Please design the lower body of a pool-floor robot. Datum: the pool floor under its centre; X is travel, Y across, Z up, in mm.

- Upper shell: meets it at Z 143 for X within ±68, falling to Z 95 at X ±194. Outline there: Y ±181, ends at X ±221 bowed to R445.
- Axles, 14 diameter: X ±160, Z 75, each on an upright 6 mm pin at its middle. The +X one swings 5° each way. Wheels, 150 diameter, start at Y ±172.
- Filter baskets: drop over inlet upstands 42 x 156 at X ±82, top Z 54.8.
- Drain flaps, 38 x 152: under Z 14 at X ±27, each held by three 4 mm pegs at X ±14, Y 0 and ±58.
- Latch hooks: two M4 bolts each, X ±9, Z 134, on faces at Y ±168.
- Cover over the swinging axle: Z 85, screws at X 138 and 184, Y ±80.

Loads: 500 N along X at each axle pin, 125 N upward at each hook. Chlorinated water; 20,000 a year.

So many seats in one wet tub, 20,000 times a year, call for an injection moulding. I use ABS with 3 mm walls.

The floor lies at Z 30 and only a belly pan drops to Z 14, where the inlets open. Bulkheads at X ±137 separate the axles from the baskets.

Each axle pin is pressed into a 12 mm boss. Ribs tie this to the bulkhead and the end wall, so the 500 N goes into both. The fixed axle has round holes of about 14.3 mm; the swinging one has slots 28.7 mm longer, which are its stops. Side slides form these holes, and collars thicken their edges.

Behind each latch face, upright ribs stiffen the wall and keep the nuts from turning. A ledge above the hook takes its upward pull, so the bolts can't slip. A 4 mm lip at each end locates the shell. Small holes drain the axle space.

CAD program (build123d, mm):

```python
"""Base."""

import math
from functools import cache
from build123d import *

WALL = 3
SIDE = 181
CHEEK_DRAFT = 2                               # the base's cheeks and the latch bay between them
TUB, TUB_DRAFT = 156, 0.6                     # half width in the wheel wells
NOSE, BOW_R = 221, 445                        # half length at the lower seam, and the bow of the ends in plan
SEAM_LOW, SEAM_HIGH, SEAM_FROM, SEAM_TO = 95, 143, 68, 194
FLOOR, CHIN = 30, 20                          # underside of the base, and how far its ends tuck in
ARCH_X, ARCH_Z, ARCH_R, ARCH_TAPER = 184, 21, 143.5, 15
BAY, BAY_FLOOR = 31, 168                      # latch bay: half width and floor
REVEAL = 0.8                                  # the shadow line at the seam
LIP_H, LIP_Y = 4, 146                         # the base's lip in the shell's ends
NOSE_BAR = (190, 120)
PIN_GRIP = 0.05
NOSE_R = 3
LINK_HALF = 27
HOOK_T = 0.8
HOOK_W = 38
HOOK_BEND = 3.3
HOOK_LEG = 14
HOOK_SUNK = 0.8                               # how far the hook's underside is drawn below the top of the latch lever's nose, which lifts it
HOOK_BOLT_X = 9
HOOK_BOLT_UP = 7
NUT_TRAP = 9.1
TRAP_DEPTH = 6
WHEELBASE = 320
WHEEL_R = 75
AXLE_D = 14
SWING = 5
KINGPIN_D = 6
KINGPIN_Z = 43.5
BULKHEAD_X = 137
DECK_Z = 85
DECK_POST_Y = 80
DECK_POSTS = [(x, s * DECK_POST_Y) for x in (BULKHEAD_X + 1, 184) for s in (1, -1)]   # on both sides of the axle, since the suction lifts the deck
PAN_Z, PAN_L, PAN_W = 14, 226, 176
INLET_X, INLET_TOP, CHIMNEY_L, CHIMNEY_W = 82, 58, 156, 42
DRAIN_X = 27
PORT_L, PORT_W, PORT_OFF = 140, 20, 4
PEG_OFF = -13
PEG_PITCH = 58
PEG_D = 4
SIDES = (1, -1)
HALF_TURNS = [Rot(0, 0, 0), Rot(0, 0, 180)]


def tan(angle):
    return math.tan(math.radians(angle))


def outline(points):
    """A face through the points; a point with a third entry is the middle of an arc."""
    with BuildSketch() as face:
        with BuildLine():
            ring = [*points, points[0]]
            for k, point in enumerate(points):
                if len(point) == 3:
                    continue
                if len(ring[k + 1]) == 3:
                    ThreePointArc(point, ring[k + 1][:2], ring[k + 2])
                else:
                    Line(point, ring[k + 1])
        make_face()
    return face.sketch


def turned(points, axis="Z"):
    """A body of revolution from (radius, height) points; its seam lies on -Y or below."""
    plane, about = {"Z": (Plane((0, 0, 0), (0, -1, 0), (-1, 0, 0)), Axis.Z), "X": (Plane((0, 0, 0), (0, -1, 0), (0, 0, 1)), Axis.X),
                    "Y": (Plane((0, 0, 0), (0, 0, -1), (1, 0, 0)), Axis.Y)}[axis]
    with BuildPart() as body:
        revolve(plane * outline(points), about)
    return body.part


def prism(points, axis, start, end):
    """An outline drawn along an axis: (y, z) along X, (x, z) along Y, (x, y) along Z."""
    plane = {"X": Plane.YZ.offset(start), "Y": Plane.XZ.offset(-start), "Z": Plane.XY.offset(start)}[axis]
    with BuildPart() as body:
        extrude(plane * outline(points), end - start, dir=getattr(Axis, axis).direction)
    return body.part


def post(d, start, end, draft=0.6, axis="Z"):
    """A round boss or pin, d across at start, that narrows toward end."""
    return turned([(0, start), (d / 2, start), (d / 2 - abs(end - start) * tan(draft), end), (0, end)], axis)


def slab(length, width, start, end, draft=0.6, corner=0):
    """A rectangle at height start that narrows toward end."""
    less = abs(end - start) * tan(draft)
    with BuildPart() as body:
        for z, inset in ((start, 0), (end, less)):
            with BuildSketch(Plane.XY.offset(z)):
                if corner:
                    RectangleRounded(length - 2 * inset, width - 2 * inset, corner - inset)
                else:
                    Rectangle(length - 2 * inset, width - 2 * inset)
        loft(ruled=True)
    return body.part


def block(length, width, low, high):
    return Solid.make_box(length, width, high - low, Plane((-length / 2, -width / 2, low)))


def rib(a, b, tip, tip_z, root_z, draft=0.55):
    """An upright rib from a to b that grows from its tip's thickness toward its root."""
    a, b = Vector(a), Vector(b)
    way = math.degrees(math.atan2(b.Y - a.Y, b.X - a.X))
    return Pos((a + b) / 2) * Rot(0, 0, way) * slab((b - a).length, tip, tip_z, root_z, -draft)


def both(shape):
    """The shape, and its copy at the other end or side of the robot."""
    return [turn * shape for turn in HALF_TURNS]


def four(shape):
    return both(shape) + both(shape.mirror(Plane.XZ))


def between_sides(half, draft):
    """All between two side planes that are 2 x half apart at the upper seam and lean in going up."""
    low, high = half + (SEAM_HIGH + 20) * tan(draft), half - (260 - SEAM_HIGH) * tan(draft)
    return prism([(-low, -20), (low, -20), (high, 260), (-high, 260)], "X", -260, 260)


def bowed(profile):
    """All between the two bowed ends; profile: (how far in from the nose, z)."""
    points = [(BOW_R - p[0], *p[1:]) for p in profile]
    end = Pos(NOSE - BOW_R, 0) * turned([(0, profile[0][1]), *points, (0, profile[-1][1])])
    return end & Rot(0, 0, 180) * end


def below_seam():
    half = [(SEAM_FROM, SEAM_HIGH), (SEAM_TO, SEAM_LOW), (300, SEAM_LOW), (300, -60)]
    return prism([*half, *[(-x, z) for x, z in reversed(half)]], "Y", -300, 300)


@cache
def wheel_arch(inset=0):
    """The room of one wheel: a cone that opens outward from the wall of its well."""
    radius = lambda y: ARCH_R + inset + (y - SIDE) * tan(ARCH_TAPER)
    cone = Pos(ARCH_X, 0, ARCH_Z) * turned([(0, 140), (radius(140), 140), (radius(SIDE + 4), SIDE + 4), (radius(SIDE + 4), 300), (0, 300)], "Y")
    return cone - between_sides(TUB - inset, -TUB_DRAFT)


@cache
def tub(inset=0):
    """The base as a solid, set in by inset; it reaches above the seam."""
    bay_floor = lambda z: BAY_FLOOR - inset + (z - SEAM_HIGH) * tan(CHEEK_DRAFT)
    bay = prism([(-BAY - inset - 2.3, 10), (BAY + inset + 2.3, 10), (BAY + inset - 0.3, 160), (-BAY - inset + 0.3, 160)], "Y", 150, 200)
    bay &= prism([(bay_floor(10), 10), (200, 10), (200, 160), (bay_floor(160), 160)], "X", -50, 50)
    chin = [(CHIN + 1.12 * inset + 2.8, FLOOR - 5), (6.5 + 1.04 * inset, 60, "arc"), (inset + 0.4, 86), (inset - 1.2, 160)]
    pan_l, pan_w = PAN_L - 0.83 * inset, PAN_W - 0.83 * inset
    with BuildPart() as form:
        add(between_sides(SIDE - inset, -CHEEK_DRAFT))
        add(bowed(chin), mode=Mode.INTERSECT)
        split(bisect_by=Plane.XY.offset(FLOOR + inset))
        add(four(wheel_arch(inset)), mode=Mode.SUBTRACT)
        add(both(bay), mode=Mode.SUBTRACT)
        # belly pan and the open inlet chimneys that rise from it into the baskets
        add(slab(pan_l, pan_w, PAN_Z + inset, FLOOR + inset + 1, -45, 8))
        grow = 2 * (inset - WALL)
        chimney = slab(CHIMNEY_W + grow, CHIMNEY_L + grow, INLET_TOP - WALL - 0.2, PAN_Z - 1, -1, 2 + inset)
        add(both(Pos(INLET_X, 0) * chimney), mode=Mode.SUBTRACT)
    return form.part


def valve_seats():
    """Where the four rubber flaps sit, two in the baskets and two under the pan: z points away from the seat, x toward the free edge."""
    return [*reversed(both(Pos(INLET_X, 0, INLET_TOP))), *both(Pos(DRAIN_X, 0, PAN_Z) * Rot(180, 0, 0))]


def valve_holes():
    """A flap's port and the holes for its pegs."""
    return [Pos(PORT_OFF, 0) * slab(PORT_W, PORT_L, -WALL - 0.1, 1, 0, 4), *(Pos(PEG_OFF, k * PEG_PITCH) * post(PEG_D, -WALL - 0.1, 1, 0) for k in (-1, 0, 1))]


def hook_place():
    """The latch hook's frame on the +Y side: on the floor of the bay, level with the hook's underside."""
    y, z = NOSE_BAR
    under = Pos(0, y, z) * Rot(-CHEEK_DRAFT, 0, 0) * Pos(0, 0, NOSE_R - HOOK_SUNK)
    return under * Pos(0, -hook_reach(), 0)


def hook_reach():
    """From the floor of the bay to the middle of the lever's nose."""
    y, z = NOSE_BAR
    return (y - BAY_FLOOR - (z - SEAM_HIGH) * tan(CHEEK_DRAFT)) * math.cos(math.radians(CHEEK_DRAFT))


def hook_bolts():
    return [hook_place() * Pos(s * HOOK_BOLT_X, 0, HOOK_T + HOOK_BEND + HOOK_BOLT_UP) * Rot(-90, 0, 0) for s in SIDES]


def hook_holes():
    return [Pos(bolt.position) * post(4.6, -WALL - 1, 1, 0, "Y") for bolt in hook_bolts()]


def nut_traps():
    """Ribs inside the +Y wall that take the hook's moment and keep its nuts from turning."""
    top = hook_bolts()[0].position.Z + 4.5
    places = [bolt * HOOK_BOLT_X + side * NUT_TRAP / 2 for bolt in SIDES for side in SIDES]
    edge = BAY_FLOOR - WALL - TRAP_DEPTH
    face = prism([(edge, top), (BAY_FLOOR - 1, top), (BAY_FLOOR - WALL - 3, FLOOR + 2), (edge - 2, FLOOR + 2)], "X", -BAY, BAY)
    return [rib((x, edge - 4), (x, BAY_FLOOR), 1.6, top, FLOOR + 2) & face for x in places]


def bay_ledges():
    """At the top of the +Y bay: the hook is set against one, so it can't ride up on its bolts, and two meet the shell's lug walls."""
    leg = HOOK_T + HOOK_BEND + HOOK_LEG
    stop = hook_place() * block(HOOK_W, 3, leg, leg + 6) & below_seam()
    side = prism([(LINK_HALF + 1, BAY_FLOOR - 1), (BAY + 1, BAY_FLOOR - 1), (BAY + 1, SIDE - 1.8), (LINK_HALF + 1, SIDE - 1.8)], "Z", SEAM_HIGH - 2.5, SEAM_HIGH)
    return [stop, side, side.mirror(Plane.YZ)]


def axle_seat(end, grow=0, start=TUB - 6, stop=TUB + 12, draft=-0.6):
    """The hole for an axle in the +Y wall, or with grow its collar: round at -X, a slot at +X, where the axle swings."""
    play = 2 * (TUB + 8) * tan(SWING) if end > 0 else 0
    with BuildPart() as seat:
        for y, more in ((start, 0), (stop, -2 * (stop - start) * tan(draft))):
            with BuildSketch(Plane.XZ.offset(-y)):
                with Locations((end * WHEELBASE / 2, WHEEL_R)):
                    d = AXLE_D + 0.2 + 2 * grow + more
                    SlotOverall(d + play, d) if play else Circle(d / 2)
        loft(ruled=True)
    return seat.part


inside = tub(WALL / 2)
lip = bowed([(1.7, SEAM_LOW - 1), (1.8, SEAM_LOW + LIP_H)]) & block(500, 2 * LIP_Y, 0, 150)
axle_x, under_axle = WHEELBASE / 2, WHEEL_R - AXLE_D / 2 - 0.2
deck_posts = [Pos(x, y) for x, y in DECK_POSTS]
with BuildPart() as base:
    add(tub() & Pos(0, 0, -REVEAL) * below_seam())
    add(tub(REVEAL) & below_seam())
    add(lip)
    add(tub(WALL), mode=Mode.SUBTRACT)
    # bulkheads that wall off the axles, a boss for each kingpin on a web from bulkhead to end wall, and posts for the deck
    add(both(rib((BULKHEAD_X, -TUB), (BULKHEAD_X, TUB), 1.8, DECK_Z, FLOOR) & inside))
    add(both(rib((BULKHEAD_X, 0), (NOSE, 0), 1.8, under_axle - 1, FLOOR) & inside))
    add(both(rib((axle_x, -25), (axle_x, 25), 1.8, under_axle - 3, FLOOR + 1)))
    add([*both(Pos(axle_x, 0) * post(2 * KINGPIN_D, under_axle, FLOOR + 1, -0.6)), *(at * post(8.4, DECK_Z, FLOOR + 1, -0.6) for at in deck_posts)])
    r = KINGPIN_D / 2 - PIN_GRIP
    seat = turned([(0, KINGPIN_Z), (r, KINGPIN_Z), (r, under_axle - 0.5), (r + 0.5, under_axle), (0, under_axle)])
    add([*both(Pos(axle_x, 0) * seat), *both(Pos(axle_x, 0) * post(7, FLOOR, KINGPIN_Z - 2.5))], mode=Mode.SUBTRACT)
    add([at * hole for at in deck_posts for hole in (post(3.5, DECK_Z, DECK_Z - 18, 0.5), post(4.6, FLOOR, DECK_Z - 20))], mode=Mode.SUBTRACT)
    for end in SIDES:
        collar, hole = axle_seat(end, 2.5, TUB - 2, TUB + 6, 1), axle_seat(end)
        add([collar, collar.mirror(Plane.XZ)])
        add([hole, hole.mirror(Plane.XZ)], mode=Mode.SUBTRACT)
    add([at * hole for at in valve_seats()[2:] for hole in valve_holes()], mode=Mode.SUBTRACT)
    add([copy for fitting in (*nut_traps(), *bay_ledges()) for copy in both(fitting)])
    add([copy for hole in hook_holes() for copy in both(hole)], mode=Mode.SUBTRACT)
    add([Pos(axle_x, s * 60) * post(5, FLOOR - 1, FLOOR + WALL + 1, 0) for s in SIDES], mode=Mode.SUBTRACT)   # drains under the deck
    add([Pos(-BULKHEAD_X, s * 60) * slab(6, 8, DECK_Z + 1, FLOOR + WALL, 1) for s in SIDES], mode=Mode.SUBTRACT)   # limber gaps

result = base.part
```
